- End piece that fixes a camera's ball head to a tubular boom.
- Datum: the boom's end face; z runs into the boom.
- The boom is steel tube, 16 mm outside, bored to 14.3 mm for a depth of 13 mm.
- The ball head has a 1/4-20 photo thread, 10 mm deep, and a flat face round it that needs a seat.
- Camera and head weigh 172 g, with their centre up to 60 mm out from that seat.
- Users screw the head on and off by hand; this part must not turn in the boom or come out.
- Indoor use.
- 1,500 a year.

A thread cut in the boom's 1 mm wall couldn't match a 1/4-20 socket, so a solid plug carries it. All its diameters share one axis, and it is turned from free-cutting steel and blackened.

The plug is 14.35 mm across and 12 mm long, pressed into the 14.3 mm bore. Its knurl stops it from turning when the head is tightened, and a 0.5 mm chamfer leads it in.

A flange 2 mm thick stops it at the boom's end and gives the ball head its flat seat. It is 15.8 mm across, 0.1 mm inside the boom's surface, so no edge stands out.

The stud is 8 mm long and can't reach the bottom of the 10 mm socket. The camera bends it with 0.172 × 9.81 × 0.06 = 0.10 N·m, about 9 MPa at the thread's root.

The thread can't be cut right up to the flange, and a last 2 mm or so of plain 6.35 mm stud would hold the head off its seat by as much. So the stud has a groove 4.5 mm across and 2 mm wide next to the flange, just below the thread's root of 4.8 mm, which leaves 6 mm for the thread; the camera's bending stress in the groove is about 11 MPa.

CAD program (FreeCAD, mm):

```python
"""Boom stud. Its knurled plug is pressed into the boom, along which z runs."""

import FreeCAD as App
import Part
from FreeCAD import Vector

BOOM_D = 16
BOOM_WALL = 1
STUD_PLUG = 12
STUD_FLANGE = 2
STUD_L = 8
PHOTO_THREAD = 6.35
STUD_GROOVE, STUD_GROOVE_W = 4.5, 2  # the thread runs out here, so that the ball head reaches the flange


def revolved(profile):
    """A profile of (radius, z) turned about z."""
    points = [Vector(r, 0, z) for r, z in profile]
    face = Part.Face(Part.makePolygon(points + points[:1]))
    return face.revolve(Vector(0, 0, 0), Vector(0, 0, 1), 360)


BOOM_SEAT = BOOM_D - 2 * BOOM_WALL + 0.3
STUD_SEAT = BOOM_SEAT + 0.05

plug, stud, tip = STUD_SEAT / 2, PHOTO_THREAD / 2, -STUD_FLANGE - STUD_L
groove, thread_end = STUD_GROOVE / 2, -STUD_FLANGE - STUD_GROOVE_W

result = revolved([(0, tip), (stud - 0.8, tip), (stud, tip + 0.8), (stud, thread_end), (groove, thread_end), (groove, -STUD_FLANGE),
                 (BOOM_D / 2 - 0.1, -STUD_FLANGE), (BOOM_D / 2 - 0.1, 0), (plug, 0),
                 (plug, STUD_PLUG - 0.5), (plug - 0.5, STUD_PLUG), (0, STUD_PLUG)])
Part.show(result)
```
